Between the tray of a battery's control unit and the hood screwed onto it, a seal to IP55 is needed at 0 to 40 °C, in 10,000 units a year. Counted inward from the unit's 540 × 350 mm outline, the tray's floor is flat from the wall's inner face, at 1.2 mm, to 14.5 mm, with a weld seam in the first millimetre and 4.8 mm corners, and the hood's flat sill faces it from 1.2 to 8.2 mm. Stops hold the fitted sill 3.5 mm above the floor. The hood's wall reaches 2.5 mm below the sill, and so meets the top of the tray's wall 1 mm above the floor. On its way there the hood slides 8.2 mm sideways at 2 mm above its final height, and it must not drag on the seal.

The thickness has to suit the closed gap of 3.5 mm between floor and sill, in which foam 5 mm thick is squeezed by 30%. The hood's slide decides where the foam is stuck. On the tray's floor, it would have one end wall of the hood dragged across it, 2 mm deep, since that wall's edge slides only 3 mm above the floor. So it is stuck under the hood's sill.

There it has to pass the top of the tray's wall. With the hood 2 mm above its final height, the foam would hang 0.5 mm above the floor and drag across that wall, 0.5 mm deep. Foam 4 mm thick would pass, but would be squeezed by only 12.5% when closed. The hood's designer is therefore asked to let the hood slide at 3 mm above its final height, not 2 mm. The foam then hangs 1.5 mm above the floor, and passes the tray's wall with 0.5 mm to spare.

The frame measures 535.6 × 345.6 mm outside and 523.6 × 333.6 mm inside, which makes it 6 mm wide. Its outer edge keeps 1 mm from the wall, so that it lies on flat floor and not on the weld seam. Its inner edge ends level with the sill's, since foam beyond that would not be pressed.

It is die cut in one piece, so no corner has a butt joint that could leak. If the foam pushes back with 10 kPa, the whole frame needs 1,740 × 6 × 0.01 = 104 N, which the hood's screws hold easily.

CAD program (OpenSCAD, mm):

```openscad
// Hood gasket, stuck under the hood's sill.

$fn = 96;

WIDTH = 540;
DEPTH = 350;
CORNER = 6;
WALL_T = 1.2;
SILL_W = 7;
HOOD_FOAM = 5;  // the sills squeeze the hood's gasket by 30 %
WELD_ROOM = 1;  // it keeps clear of the floor's seam
SILL_IN = WALL_T + SILL_W;

edge = WALL_T + WELD_ROOM;
eps = 0.01;

module rounded_rectangle(width, depth, r) {
    offset(r)
        square([width - 2 * r, depth - 2 * r], center = true);
}

// Drawn at its free thickness
module foam_frame(outside, inside, t) {
    difference() {
        linear_extrude(t)
            rounded_rectangle(outside[0], outside[1], outside[2]);
        translate([0, 0, -eps])
            linear_extrude(t + 2 * eps)
                rounded_rectangle(inside[0], inside[1], inside[2]);
    }
}

foam_frame(
    [WIDTH - 2 * edge, DEPTH - 2 * edge, CORNER - edge],
    [WIDTH - 2 * SILL_IN, DEPTH - 2 * SILL_IN, 0.5],
    HOOD_FOAM
);
```
